A hollow rotary table turns on two tapered roller bearings around a fixed tube, through which the user's cables pass. Design that tube. Heights are from its seat on the housing.

- Housing: a 54 mm H7 bore, 10 mm deep, below the seat; six M4 × 16 screws come up through it on a 68 mm circle.
- Bearings: bore 60 mm, each 17 mm wide. The lower one starts at 13.5 mm; a 3 mm ring lies between them.
- A nut, M58 × 1 and 13.5 mm high, clamps them from 50.5 mm up.
- Passage: at least 45 mm.
- A gear ring with an 82 mm bore must lower over the tube's foot.
- Nothing may rise above 65.5 mm, where fixtures begin.
- Load: 1,000 N, 60 mm off axis, turning round the tube. Tilt must stay small.
- 800 a year.

The payload's load runs round the inner rings, so they would creep on a sliding fit. I grind the journal to 60.011 to 60.024 mm for a press fit. The 58 mm thread lies above it and is smaller, so both rings pass over.

The tube is turned from toughened 42CrMo4 hollow bar, then journal, spigot and bore are ground in one holding to run true together. The bore is 50 mm. Below the bearings the stem is 60 mm across; 60 N m puts only 5.5 MPa on it, so the section is there for stiffness.

A 66 mm shoulder at 13.5 mm carries the lower ring. The foot is a 76 mm flange, 6 mm thick, which passes the 82 mm gear ring and gives the M4 screws 6 mm of thread. A relief of 56.4 mm lets the threading tool and the grinding wheel run out. The top ends at 65 mm, half a millimetre under the fixture's limit.

The part in build123d (millimetres):

```python
"""Centre tube."""

from build123d import *

EDGE = 0.5  # edge break and lead-in
PILOT_PLAY = 0.02  # off each spigot, in an H7 bore
DECK_Z = 59.5
DECK_T = 10
TABLE_H = 57
TABLE_Z = 73
TABLE_FACE_Z = TABLE_Z + TABLE_H
MAIN_BEARING = (60, 85, 17, 14, 12.5, 36, 11)  # 32912, back to back
MAIN_BORE, MAIN_OD, MAIN_W, CUP_W = MAIN_BEARING[:4]
SHIM_H = 3
CONE_SEAT_D = MAIN_BORE + 0.02
NUT_H = 13.5
NUT_SUNK = 6.5
NUT_THREAD = 58
NUT_Z = TABLE_FACE_Z - NUT_SUNK - NUT_H
SHIM_Z = NUT_Z - MAIN_W - SHIM_H
LOWER_CONE_Z = SHIM_Z - MAIN_W
BORE_D, TUBE_PROUD = 50, 1
SPIGOT_D, FLANGE_D, FLANGE_H, STEM_D = 54, 76, 6, 60
CONE_SHOULDER_D, CONE_SHOULDER_H = 66, 2.5
RELIEF_D, RELIEF_W = 56.4, 2
TUBE_PCD, TUBE_SCREWS, TUBE_SCREW_ANGLE = 68, 6, 30
TUBE_SHOULDER = LOWER_CONE_Z - DECK_Z
TUBE_RELIEF = NUT_Z - DECK_Z + EDGE - RELIEF_W
TUBE_TOP = NUT_Z + NUT_H + TUBE_PROUD - DECK_Z


def blind_hole(d, depth, lead_in=0):
    """A hole down from each current location."""
    down = (Align.CENTER, Align.CENTER, Align.MAX)
    Cylinder(d / 2, depth, align=down, mode=Mode.SUBTRACT)
    if lead_in:
        Cone(d / 2, d / 2 + lead_in, lead_in, align=down, mode=Mode.SUBTRACT)


def tube_profile():
    """Outside and inside as (radius, z), each from the lower end up."""
    bore, spigot, flange, stem, shoulder = BORE_D / 2, (SPIGOT_D - PILOT_PLAY) / 2, FLANGE_D / 2, STEM_D / 2, CONE_SHOULDER_D / 2
    journal, relief, thread = CONE_SEAT_D / 2, RELIEF_D / 2, NUT_THREAD / 2
    under = TUBE_SHOULDER - CONE_SHOULDER_H
    outside = [(spigot - EDGE, -DECK_T), (spigot, EDGE - DECK_T), (spigot, 0), (flange - EDGE, 0), (flange, EDGE), (flange, FLANGE_H),
               (stem, FLANGE_H), (stem, under), (shoulder, under), (shoulder, TUBE_SHOULDER), (journal, TUBE_SHOULDER),
               (journal, TUBE_RELIEF - EDGE), (journal - EDGE, TUBE_RELIEF), (relief, TUBE_RELIEF), (relief, TUBE_RELIEF + RELIEF_W),
               (thread, TUBE_RELIEF + RELIEF_W), (thread, TUBE_TOP - EDGE), (thread - EDGE, TUBE_TOP)]
    inside = [(bore + EDGE, -DECK_T), (bore, EDGE - DECK_T), (bore, TUBE_TOP - EDGE), (bore + EDGE, TUBE_TOP)]
    return outside, inside


outside, inside = tube_profile()
with BuildPart() as tube:
    with BuildSketch(Plane.XZ):
        Polygon(*outside, *inside[::-1], align=None)
    revolve(axis=Axis.Z)
    with Locations((0, 0, FLANGE_H)), PolarLocations(TUBE_PCD / 2, TUBE_SCREWS, TUBE_SCREW_ANGLE):
        blind_hole(4, FLANGE_H)

result = tube.part
```
